- A wheel's suspension arm on a field robot swings ±7.5° about this pin.
- Two cheek plates stand 60 mm apart, face to face. An M10 bolt passes through both and pulls them together with about 12 kN.
- The arm turns on two polymer bushes, 16.04 mm in bore once pressed in. Each bears over about 20 mm, with their middles 34 mm apart. About 0.1 mm of play is wanted.
- With their flanges the bushes take up 59.8 mm between the cheeks.
- Worst load: 140 N m that tries to tip and twist the arm sideways, when the robot turns on the spot.
- Mud, water and grit, with no greasing.
- Needed: 400 a year.

The cheeks must be clamped tight while the arm stays free. So the pin is a sleeve that the bolt squeezes between the cheeks. It is 60 mm long, 0.2 mm more than the bushes and their flanges, and the arm cannot be pinched.

The outside is 15.94 mm, which gives the 0.1 mm of play. The 10.2 mm bore clears the bolt. On the remaining 118 mm², 12 kN makes 102 MPa.

Tipping loads each bush with 140 / 0.034 = 4.1 kN, about 13 MPa on its bore. Between the cheeks the pin bends with 2.3 kN × 13 mm = 30 N m, or 92 MPa. With the clamping that makes 194 MPa, just under the 205 MPa yield of 304, so the bolt must not be tightened harder.

Stainless steel keeps a smooth running face without grease or a coating that could wear off. The pin is turned from bar, with 0.5 mm chamfers outside so that it enters the bushes without shaving them.

The part in CadQuery (millimetres):

```python
"""Pivot pin."""

import cadquery as cq

TUBE_W = 60
PIVOT_D = 16

result = (
    cq.Workplane("XY")
    .circle((PIVOT_D - 0.06) / 2)
    .extrude(TUBE_W)
    .edges("%CIRCLE")
    .chamfer(0.5)
    .faces(">Z")
    .workplane()
    .hole(10.2)
)
```
